Between the two stages of a small planetary gearhead, one part collects the first stage's three planets and drives the second stage's sun gear. It has 5.4 mm of length between the two sets of planets and turns inside a ring gear with a 37.4 mm bore. The planets run on 5 mm hardened dowel pins, 12 mm long, evenly spaced 12.6 mm from the axis; each planet is 7 mm wide. The sun has a ground shank 9.03 mm in diameter and must not slip or tilt. Peak torque through the part is 2.6 N m, in both directions, with grease all round. Output is 900 gearheads a year.

A plain disc does this, 35 mm across and 5 mm thick: it leaves 1.2 mm to the ring all round and 0.2 mm to the planets on each side.

Everything is held by press fits, because there is no length for screws or keys. The 9 mm bore grips the shank by 0.03 mm. At a friction of 0.12 that holds about 20 N m against the 2.6 N m needed. The hoop stress is near 370 MPa, which is why the disc is heat-treated 42CrMo4 and not mild steel.

The pin holes are 4.98 mm. They are reamed in one set-up with each other, since the three planets share the load only if their pins are evenly placed. Each pin sees just 2.6 / (3 × 0.0126) = 69 N, so the disc can hold it from one side. Blanks are turned and parted from bar.

The model, in OpenSCAD:

```openscad
// Planet carrier.

$fn = 96;

PIN_GRIP = 0.02;  // a pressed pin or bush is this much wider than its hole
MODULE = 0.7;
SUN_TEETH = 17;
PLANET_TEETH = 19;
PLANETS = 3;
ORBIT = MODULE * (SUN_TEETH + PLANET_TEETH) / 2;
CARRIER_D = 35;
CARRIER_T = 5;
PLANET_PIN = 5;
SUN_SEAT = 9;
CHAMFER = 0.3;
eps = 0.01;

module carrier_section() {
    polygon([
        [SUN_SEAT / 2, 0],
        [CARRIER_D / 2 - CHAMFER, 0],
        [CARRIER_D / 2, CHAMFER],
        [CARRIER_D / 2, CARRIER_T - CHAMFER],
        [CARRIER_D / 2 - CHAMFER, CARRIER_T],
        [SUN_SEAT / 2 + CHAMFER, CARRIER_T],
        [SUN_SEAT / 2, CARRIER_T - CHAMFER]
    ]);
}

module planet_carrier() {
    difference() {
        rotate_extrude() carrier_section();
        for (i = [0 : PLANETS - 1])
            rotate([0, 0, i * 360 / PLANETS])
                translate([ORBIT, 0, -eps])
                    cylinder(d = PLANET_PIN - PIN_GRIP, h = CARRIER_T + 2 * eps);
    }
}

planet_carrier();
```
